A hollow motor shaft is wanted for the roll joint of a robot's wrist, where a 19 mm tube full of leads passes through its middle. Measured backward from the reducer's input face, it carries a motor rotor of 40 mm bore from 8.5 to 26.5 mm, a ball bearing of 40 mm bore from 34.5 to 41.5, and a brake disc and encoder ring, both with a 40 mm bore and a 1 mm flat, from 46.5 to 78.5. The reducer's input is 34 mm outside and 21 inside, with six M3 threads on a 27.5 mm circle, and can be screwed on only from the rear. The rotor is bonded on with epoxy, the bearing and the encoder ring with retaining compound. The motor gives up to 4 N m at up to 3,000 rpm. The unit is built forty times a year.

All four pieces on the shaft have a 40 bore, so one plain diameter serves them, and they slide on from the rear. A 44 collar stops the rotor.

Inside, the bore is 34. That clears the 19 tube and lets the six M3 screws and their driver in from the rear: their heads reach 27.5 + 5.5 = 33. They clamp through a floor 4 thick. In front of it a lip 2 deep fits over the reducer's 34 input and centres the shaft, which has no other bearing at that end.

The wall left is 3, or 2 at the flat. Under 4 N m it sees less than 1 MPa, so room decides it and not strength. Steel C45 gives a hard enough flat for the brake disc, which is loaded each time the brake holds. The flat is 1 deep and runs only under brake and encoder, so the bearing's seat stays full. Turned, then drilled and flatted.

CAD program (OpenSCAD, mm):

```openscad
// Roll shaft. z runs forward, to the reducer, whose input face lies at z = 789.5; the brief's distances count down from there.

$fn = 96;
eps = 0.01;

FIT = 0.04;  // off the spigot that enters a bore
CLEARANCE = 3.4;  // M3

ROLL_UNIT_END = -31.5;
ROLL_UNIT_BORE = 21;
ROLL_UNIT_INPUT = 34;
ROLL_UNIT_INPUT_PCD = 27.5;
ROLL_BRAKE_LENGTH = 22;
ROLL_BRAKE_SHAFT = 40 - FIT;
ROLL_BRAKE_FLAT = 1;
ROLL_ENCODER_LENGTH = 10;
ROLL_SEAT = 821;
ROLL_STACK_END = 781;
ROLL_REAR = 753;
ROLL_PLATE_T = 10;
ROLL_BRAKE_Z = ROLL_REAR - ROLL_PLATE_T;
ROLL_SHAFT_END = ROLL_BRAKE_Z - ROLL_BRAKE_LENGTH - ROLL_ENCODER_LENGTH;

face = ROLL_SEAT + ROLL_UNIT_END;

function toward(a, b, distance) = a + distance * (b - a) / norm(b - a);

// Half the section of a round piece about z, from corners [diameter, z] or [diameter, z, chamfer].
module half_section(steps) {
    points = [for (step = steps) [step[0] / 2, step[1]]];
    n = len(points);
    polygon([
        for (k = [0 : n - 1])
            each len(steps[k]) > 2
                ? [for (j = [k + n - 1, k + 1]) toward(points[k], points[j % n], steps[k][2])]
                : [points[k]]
    ]);
}

module flat_on(shaft, flat, z0, z1) {
    translate([shaft / 2 - flat, -shaft, z0 - eps])
        cube([shaft, 2 * shaft, z1 - z0 + eps]);
}

module roll_shaft() {
    difference() {
        rotate_extrude()
            half_section([
                [34, ROLL_SHAFT_END, 0.5],
                [ROLL_BRAKE_SHAFT, ROLL_SHAFT_END, 0.5],
                [ROLL_BRAKE_SHAFT, ROLL_STACK_END],
                [44, ROLL_STACK_END],
                [44, face + 2, 0.5],
                [ROLL_UNIT_INPUT, face + 2, 0.5],
                [ROLL_UNIT_INPUT, face],
                [ROLL_UNIT_BORE, face],
                [ROLL_UNIT_BORE, face - 4],
                [34, face - 4]
            ]);

        for (k = [0 : 5])
            rotate([0, 0, 60 * k])
                translate([ROLL_UNIT_INPUT_PCD / 2, 0, face - 4 - eps])
                    cylinder(d = CLEARANCE, h = 4 + 2 * eps);

        flat_on(ROLL_BRAKE_SHAFT, ROLL_BRAKE_FLAT, ROLL_SHAFT_END, ROLL_BRAKE_Z);
    }
}

roll_shaft();
```
